- Closes the top of a vacuum valve's housing and carries its removable drive.
- Datum: the upper face, z = 0, with z upwards.
- Housing tube below, of 304 stainless steel: 38.1 mm outside, 34.8 mm bore, end at z = -6, joined for good.
- A 32 mm disc passes through the opening.
- The drive's ring, 46 mm across, lands on the upper face. Its 37.2 mm spigot reaches down to z = -1.2. An O-ring, 37 mm inside with 2 mm cord, goes round the spigot and needs about 25% squeeze with metal in contact.
- Four M2.5 screws on a 52.6 mm circle reach z = -3.3 and pull with up to 281 N each.
- The drive's outside is 57.5 mm.
- The shop's lathe cannot plunge a closed groove into a face.
- Vacuum to 1e-8 mbar; 2,000 a year.

The seal face must not suffer from the weld to the housing, and the O-ring needs a seat that this lathe can cut. I turn the piece from 304 bar, the metal that fuses to the tube without filler.

The O-ring's seat is a step, 42.8 mm wide and 1.5 mm deep, bored from the opening. The spigot supplies the inner wall, so no closed groove is needed. The 2 mm cord is squeezed by 0.5 mm, or 25%, and the ring then lands on flat metal between 42.8 and 46 mm.

Below the 4 mm disc a neck, 41 mm wide and 3 mm long, takes the tube in a socket 1 mm deep. It puts the tube's end 4.5 mm from the seal's floor.

The disc is 57.5 mm across, like the drive. Its four M2.5 holes are tapped right through and open outside the neck, so no thread lies in the vacuum. They engage the screws over 3.3 mm.

CAD program (build123d, mm):

```python
"""Bonnet flange. Here z = 0 is the disc's underside; the brief's datum, the upper face, is at z = 4."""

from build123d import *

SOCKET_H = 1
EDGE = 0.3
SHELL_BORE = 34.8
STACK_D = 57.5
BONNET_H = 4
NECK_D, NECK_H = 41, 3  # keeps the weld away from the bonnet seal
BONNET_SOCKET_D, BONNET_GROOVE_D, BONNET_GROOVE_H = 38.3, 42.8, 1.5
SCREWS, SCREW_CIRCLE, SCREW_START = 4, 52.6, 45
SCREW_D = 2.5
UP = (Align.CENTER, Align.CENTER, Align.MIN)


def boss(d, h, z=0):
    with Locations((0, 0, z)):
        Cylinder(d / 2, h, align=UP)


def bore(d, h, z=0):
    with Locations((0, 0, z)):
        Cylinder(d / 2, h, align=UP, mode=Mode.SUBTRACT)


def rim(piece, d, z):
    """The round edge of diameter d at height z."""
    circles = piece.edges().filter_by(GeomType.CIRCLE)
    return circles.filter_by(lambda e: abs(e.radius - d / 2) + abs(e.arc_center.Z - z) < 0.001)


def screw_places():
    return PolarLocations(SCREW_CIRCLE / 2, SCREWS, SCREW_START)


with BuildPart() as flange:
    boss(STACK_D, BONNET_H)
    boss(NECK_D, NECK_H, -NECK_H)
    Hole(SHELL_BORE / 2)
    bore(BONNET_SOCKET_D, SOCKET_H, -NECK_H)
    bore(BONNET_GROOVE_D, BONNET_GROOVE_H, BONNET_H - BONNET_GROOVE_H)
    chamfer(rim(flange, STACK_D, 0), EDGE)
    with screw_places():
        Hole(SCREW_D / 2)

result = flange.part
```
